Two keys on top of a household robot are pressed by finger, and each must work its own switch on a circuit board below. Take the point midway between the keys on the deck's upper face as datum, x fore and aft: the switches lie at x ±7.5, their tops 9.6 mm below the deck, and click within 0.5 mm. The deck has a slot of 22 x 8 mm over them, and two posts, 10 x 6 mm and 1.5 mm high, at y ±29. A cover lies 3.2 to 4.8 mm above the deck, with a six-sided opening of 33 x 32.4 mm for the keys. The yearly need is 100,000 panels.

One moulding can serve both keys if it rocks, so there are no separate caps, hinges or springs. PC is tough enough for the repeated twist.

The six-sided cap is 1.6 mm thick on top. A bar 1.4 mm square runs out from each side, free over 10 mm, to a foot that is bonded on its post. Pressing one half twists both bars. At 4 degrees the stress is about 0.68 x 800 MPa x 1.4 x 0.07 / 10 = 5 MPa.

Two 3 mm stems reach down through the slot, 15 mm apart. Four degrees at 7.5 mm gives the 0.5 mm that a switch needs, and the cap's edge still clears the deck by about 0.4 mm. Bars and feet hide under the cover. A groove 0.35 mm deep marks the line between the keys.

The model, in FreeCAD:

```python
"""Key panel, in the robot's coordinates: the datum between the keys, on the deck's upper face, lies at (-128, 0, 75)."""

import math
import FreeCAD as App
import Part
from FreeCAD import Vector

HEIGHT = 79.8
THIN = 1.6
DRAFT = 0.6
LID_UNDER = HEIGHT - THIN
SEAM = 0.4
KEYS_X = -128
KEYS = [(-13.5, -16, 4), (13.5, -16, 4), (17, 0, 30), (13.5, 16, 4), (-13.5, 16, 4), (-17, 0, 30)]
KEY_PITCH = 15
KEY_AXIS = 77.2
KEY_BAR = 1.4
KEY_FOOT = [(KEYS_X + x, y, 1) for x, y in ((-5, 26), (5, 26), (5, 32), (-5, 32))]
BOARD_T = 1.6
MAIN_Z = 58.5
KEY_TOP = MAIN_Z + BOARD_T + 5.3


def lean(height, draft=DRAFT):
    return abs(height) * math.tan(math.radians(draft))


def outline(points, z=0, inset=0):
    """A wire at height z: the convex, counterclockwise polygon of corners (x, y, radius), drawn in by inset."""
    spots, corners = [Vector(x, y, z) for x, y, _ in points], []
    for k, spot in enumerate(spots):
        come = (spot - spots[k - 1]).normalize()
        go = (spots[(k + 1) % len(spots)] - spot).normalize()
        half = math.atan2(come.cross(go).z, come.dot(go)) / 2
        inward = Vector(-(come + go).y, (come + go).x, 0).normalize()
        tip = spot + inward * (inset / math.cos(half))
        r = points[k][2] - inset
        reach = r * math.tan(half)
        corners.append((tip - come * reach, tip + inward * (r / math.cos(half) - r), tip + go * reach))
    edges = []
    for (a, middle, b), after in zip(corners, corners[1:] + corners[:1]):
        edges.append(Part.Arc(a, middle, b).toShape())
        edges.append(Part.LineSegment(b, after[0]).toShape())
    return Part.Wire(edges)


def block(points, z0, z1, inset=0):
    """The outline raised from z0 to z1, narrowing by its draft on the way."""
    return Part.makeLoft([outline(points, z0, inset), outline(points, z1, inset + lean(z1 - z0))], True, True)


def peg(x, y, d, z0, z1):
    """A boss: d across at z0, narrowing by its draft down to z1."""
    return Part.makeCone(d / 2, d / 2 - lean(z1 - z0), z0 - z1, Vector(x, y, z0), Vector(0, 0, -1))


def both_sides(*solids):
    return [s for solid in solids for s in (solid, solid.mirror(Vector(0, 0, 0), Vector(0, 1, 0)))]


face, skirt = [(KEYS_X + x, y, r) for x, y, r in KEYS], KEY_AXIS - KEY_BAR / 2
panel = block(face, skirt, HEIGHT)
panel = panel.makeChamfer(0.4, [e for e in panel.Edges if e.CenterOfMass.z > HEIGHT - 0.01])
panel = panel.cut(block(face, skirt, LID_UNDER, 1.4))

# the seam between the two keys
groove = Part.Face(Part.makePolygon([
    Vector(KEYS_X, -20, HEIGHT - 0.35),
    Vector(KEYS_X + SEAM, -20, HEIGHT + 0.1),
    Vector(KEYS_X - SEAM, -20, HEIGHT + 0.1),
    Vector(KEYS_X, -20, HEIGHT - 0.35),
])).extrude(Vector(0, 40, 0))
panel = panel.cut(groove)

# Torsion bars, their feet on the deck, and the stems down to the switches
bar = Part.makeBox(KEY_BAR, 12, KEY_BAR, Vector(KEYS_X - KEY_BAR / 2, 15, skirt))
foot = Part.Face(outline(KEY_FOOT, skirt)).extrude(Vector(0, 0, KEY_BAR))
stems = [peg(KEYS_X + s * KEY_PITCH / 2, 0, 3, LID_UNDER, KEY_TOP) for s in (-1, 1)]
panel = panel.fuse(both_sides(bar, foot) + stems).removeSplitter()

result = panel
Part.show(result)
```
